- One of a pair on which a plastic wafer cassette stands, and which catches its cross bar.
- Datum: wing's top face; x outward from 48 mm off the machine's middle, y along the wing from the bar's centreline.
- Cassette: 2 kg, lowered by hand, often off line by several millimetres. Its bar is 6.35 thick and runs along x. The cassette's end must stand 4 mm above the wing.
- Cheeks: one on each wing, to centre the cassette along x. Its face is at x = 34 or farther out, and it leaves 7.5 mm free above the wing for the seat's outer edge.
- Wing: M3 threads at (7, ±32). Steel dowels, 4 mm across and standing 6 mm proud, at (7, ±13).
- A guide post, 9.5 across, stands on the wing at (29, 40) on one side of the machine and at (29, −40) on the other.
- It must not scratch the cassette or shed particles.
- 240 a year, both sides together.

Acetal slides against the cassette without marking it and needs no coating. At 240 a year it is milled from plate in two set-ups, with no mould to pay for.

The body is a 4 mm plate, 37.5 x 116 mm, which sets the cassette's height. At its inner edge stands a ridge 14 mm wide and 11 mm high, with a groove of 6.5 mm for the 6.35 mm bar. The groove's mouth opens by 5 mm on each side, so a cassette put down off line along y slides into place. Along x the cheeks centre it.

Knocks on the bar go into the two dowels, which reach up into the ridge, where there is height for holes 7.5 mm deep. The M3 screws only hold the seat down, and their holes leave room for wide washers.

There are two 10.5 mm holes for the post, though each seat uses one. Turned half round, the same part then fits the other side.

The model, in CadQuery:

```python
"""Cassette seat. Origin: under the middle of the inner edge; the groove takes the cassette's bar."""

import cadquery as cq

CLEAR = {3: 3.4, 4: 4.5, 5: 5.5, 6: 6.6}  # ISO 273 medium
LEAD_IN = 0.4  # chamfer at dowel holes
DOWEL_FREE = 4.02
DOWEL_HOLE = 7.5
SEAT_X, SEAT_W, SEAT_L, SEAT_T, BAR_Y = 48, 37.5, 116, 4, 120  # cassette seats; the bar lies under the wafers' centre
RIDGE_W, RIDGE_L, RIDGE_H, BAR_GROOVE, BAR_LEAD = 14, 36, 11, 6.5, 5  # takes the 6.35 bar of a 150 mm SEMI cassette
SEAT_SCREW_Y, SEAT_DOWEL_Y, SEAT_POST_HOLE = 32, 13, 10.5  # the dowels take the knocks, the screws only hold the seat down
POST_X = 77
POST_Y = 160


def blind_hole(d, depth):
    """A drilled hole with its lead-in, going up from the origin, as a solid to cut away."""
    r = d / 2
    return (
        cq.Workplane("XZ")
        .polyline([(0, 0), (r + LEAD_IN, 0), (r, LEAD_IN), (r, depth), (0, depth + 0.3 * d)])
        .close()
        .revolve(360, (0, 0, 0), (0, 1, 0))
    )


g = BAR_GROOVE / 2
ridge = (
    cq.Workplane("YZ")
    .polyline([(g, 0), (RIDGE_L / 2, 0), (RIDGE_L / 2, RIDGE_H), (g + BAR_LEAD, RIDGE_H), (g, RIDGE_H - BAR_LEAD)])
    .close()
    .extrude(RIDGE_W)
)
seat = (
    cq.Workplane("XY")
    .box(SEAT_W, SEAT_L, SEAT_T, centered=(False, True, False))
    .union(ridge)
    .union(ridge.mirror("XZ"))
    .copyWorkplane(cq.Workplane("XY", origin=(0, 0, SEAT_T)))
    .pushPoints([(RIDGE_W / 2, j * SEAT_SCREW_Y) for j in (-1, 1)])
    .hole(CLEAR[3], SEAT_T)
    .pushPoints([(POST_X - SEAT_X, j * (POST_Y - BAR_Y)) for j in (-1, 1)])  # two, so that it serves left and right
    .hole(SEAT_POST_HOLE, SEAT_T)
)
for j in (-1, 1):
    seat = seat.cut(blind_hole(DOWEL_FREE, DOWEL_HOLE).translate((RIDGE_W / 2, j * SEAT_DOWEL_Y, 0)))

result = seat
```
